Inside each eyepiece of a pair of opera glasses, a small biconcave lens lies on a lip and has to be held there without strain or rattle. The lens is 12 mm across; its hollow is 10 mm wide and the flat rim around it ends at 11.6 mm. This part bears on that rim, in an M14 × 0.5 internal thread that runs past the lens, and the end of a screwed-in tube lies 2.8 mm beyond the rim. It is fitted from the tube's side before the tube goes in, must not reflect light or cover the hollow, and is wanted 40,000 times a year.

A threaded ring can be tightened lightly until the lens just stops moving, and can be undone if dust is found before the adhesive in its thread sets. A spring clip or a rolled edge would offer less control over the force on thin glass.

The ring is 2.4 mm long, which leaves 0.4 mm before the tube. Its 10.5 mm bore stays clear of the 10 mm hollow, so it presses only on the flat between 10.5 and 11.6 mm. The end that meets the lens starts as a 13 mm nose and widens at 45° to the M14 × 0.5 thread, which helps so short a ring start square. About three threads remain, ample for a lens of under a gram.

A slot 1.5 mm wide and 0.6 mm deep crosses the other end for a flat key.

I turn it from C360 brass on a bar lathe and blacken it, since its bore faces the light.

The model, in CadQuery:

```python
"""Lens retainer."""

import cadquery as cq

LEAD_IN = 0.35
CUP_THREAD = 14
RETAINER_L, RETAINER_NOSE_D, RETAINER_BORE = 2.4, 13, 10.5
SLOT_W = 1.5
SLOT_DEPTH = 0.6

result = (
    cq.Workplane("XY")
    .circle(CUP_THREAD / 2)
    .extrude(RETAINER_L)
    .faces("<Z")
    .chamfer((CUP_THREAD - RETAINER_NOSE_D) / 2)
)

RETAINER_OUT = [(RETAINER_NOSE_D, 0), (RETAINER_NOSE_D, LEAD_IN), (CUP_THREAD, LEAD_IN + (CUP_THREAD - RETAINER_NOSE_D) / 2), (CUP_THREAD, RETAINER_L)]
RETAINER_IN = [(RETAINER_BORE, 0), (RETAINER_BORE, RETAINER_L)]

corners = RETAINER_OUT + RETAINER_IN[::-1]
result = (
    cq.Workplane("XZ")
    .polyline([(d / 2, z) for d, z in corners])
    .close()
    .revolve(360, (0, 0), (0, 1))
    .cut(
        cq.Workplane("XY", origin=(0, 0, RETAINER_L))
        .box(SLOT_W, 2 * CUP_THREAD, 2 * SLOT_DEPTH)  # for a key
    )
)
```
